Each of the two motors on this foam-winged aircraft needs a mount between motor and wing. Datum: the shaft's axis at the nacelle's front face, forward positive.

Behind you the foam has a square seat, 28.9 mm wide and 8.3 mm deep, for gluing. In front, a 2 mm metal cross carries the motor; four 2.2 × 9.5 mm thread-forming screws hold it, on a 17 mm radius at 45° to the square's sides. A cowl slips over you, 43.6 mm in inner diameter at the face, and two 2.2 mm thread-forming screws hold it from the sides, 7 mm forward. Cooling air and three motor leads go back through the middle, through a duct 24 mm wide.

The motor gives 15 N of thrust and 0.2 N·m of torque, and it runs hot. We build 3,000 aircraft a year.

Heat and screws that form their own thread both point to glass-filled nylon, injection moulded.

A round plate, 2.5 mm thick and 43.3 mm across, centres the cowl. Behind it a square spigot of 28.8 mm goes 8 mm into the foam. Being square, it passes the 0.2 N·m on by shape as well as by glue, and its sides give about 890 mm² of bond, so 15 N is a trifling 0.02 MPa.

The square also settles where the screws go. A bore of about 26 mm opens the middle for air and leads and thins the sides to 1.2 mm at the rear, but the corners stay thick. The four cross screws stand in those corners and go in 7.5 mm.

Two ears, 7 mm wide, rise to 10.5 mm at the sides and give the cowl's screws their thread at 7 mm.

CAD program (build123d, mm):

```python
"""Firewall."""

import math
from build123d import *

DRAFT = 1
COWL_R = 23
FIREWALL_T, SPIGOT, SPIGOT_DEPTH, FIREWALL_BORE = 2.5, 28.8, 8, 26
CROSS_R = 17
COWL_WALL = 1.2
COWL_SCREW = 7
PILOT = 1.7  # for 2.2 thread-forming screws
ON_BASE = (Align.CENTER, Align.CENTER, Align.MIN)


def tan(degrees):
    return math.tan(math.radians(degrees))


def bar(start, end, d):
    way = Vector(end) - Vector(start)
    return Solid.make_cylinder(d / 2, way.length, Plane(start, z_dir=way))


CROSS_HOLES = [(CROSS_R * math.cos(a), CROSS_R * math.sin(a)) for a in map(math.radians, range(45, 360, 90))]
EAR, EAR_TOP = (7, 4.5), COWL_SCREW + 3.5


def firewall_blank():
    radius = COWL_R - COWL_WALL - 0.15
    with BuildPart() as firewall:
        with BuildSketch(Plane.XY.offset(FIREWALL_T)):
            with GridLocations(0, 2 * radius, 1, 2):
                Rectangle(EAR[0], 2 * EAR[1])
        extrude(amount=EAR_TOP - FIREWALL_T, taper=DRAFT)
        Cylinder(radius + 1, FIREWALL_T, align=ON_BASE)
        Cone(radius, radius - EAR_TOP * tan(DRAFT), EAR_TOP, align=ON_BASE, mode=Mode.INTERSECT)
        with BuildSketch():
            RectangleRounded(SPIGOT, SPIGOT, 2.4)
        extrude(amount=-SPIGOT_DEPTH, taper=DRAFT * 0.7)
        with BuildSketch(Plane.XY.offset(-SPIGOT_DEPTH)):
            Circle(FIREWALL_BORE / 2 + 0.1)
        extrude(amount=SPIGOT_DEPTH + FIREWALL_T, taper=DRAFT * 0.7, mode=Mode.SUBTRACT)
        with Locations(*[(x, y, FIREWALL_T) for x, y in CROSS_HOLES]):
            Hole(PILOT / 2, SPIGOT_DEPTH + FIREWALL_T)
    return firewall.part


with BuildPart() as firewall:
    add(firewall_blank())
    add(bar((0, -COWL_R, COWL_SCREW), (0, COWL_R, COWL_SCREW), PILOT), mode=Mode.SUBTRACT)

result = firewall.part
```
